Two of these carry the push of a forked hand lever into a sliding sleeve, so 1,000 a year are wanted. The sleeve is 70 mm across, with a groove 10.3 mm wide and 61 mm across at its floor, where the corners have 0.5 mm radii. Each fork arm's inner face is 36.5 mm from the sleeve's axis. A hardened 5 mm pin stands inward from it, ending 31.3 mm from the axis. The roller turns on that pin, inside the groove, and pushes on either flank as the lever swings 17°. The sleeve may also turn under it. A hard push on the lever's end loads each roller with 490 N. Grease and some coolant reach it.

Groove and arm leave a space 6 mm wide, from 30.5 to 36.5 mm off the axis. The roller is 5.5 mm wide, so it has 0.5 mm of side play and needs no clip: the groove's floor keeps it on its pin. Its 10 mm diameter leaves 0.3 mm between the flanks, enough to roll on one without rubbing on the other.

The bore is 5.04 mm for free running. About 5 mm of pin carries it, so the pressure is 490 / (5 × 5) = 20 MPa, which suits slow movement in grease.

The rim meets the flank along a short line, so the roller is turned from 100Cr6, hardened and ground. Chamfers of 0.6 mm keep its edges from digging into the groove, and clear its corner radii by 0.1 mm. Chamfers of 0.4 mm would be 0.1 mm less than those radii, and a loaded roller that drifts inward would ride up the radius on its edge before its face met the floor.

CAD program (CadQuery, mm):

```python
"""Roller."""

import cadquery as cq

PLAY = 0.04
ROLLER_D = 10
ROLLER_W = 5.5
ROLLER_PIN_D = 5

ROLLER_BORE = ROLLER_PIN_D + PLAY

result = (
    cq.Workplane("XY")
    .circle(ROLLER_D / 2)
    .circle(ROLLER_BORE / 2)
    .extrude(ROLLER_W)
    .edges(cq.selectors.RadiusNthSelector(-1))
    .chamfer(0.6)  # clears the 0.5 mm radii in the groove's corners
)
```
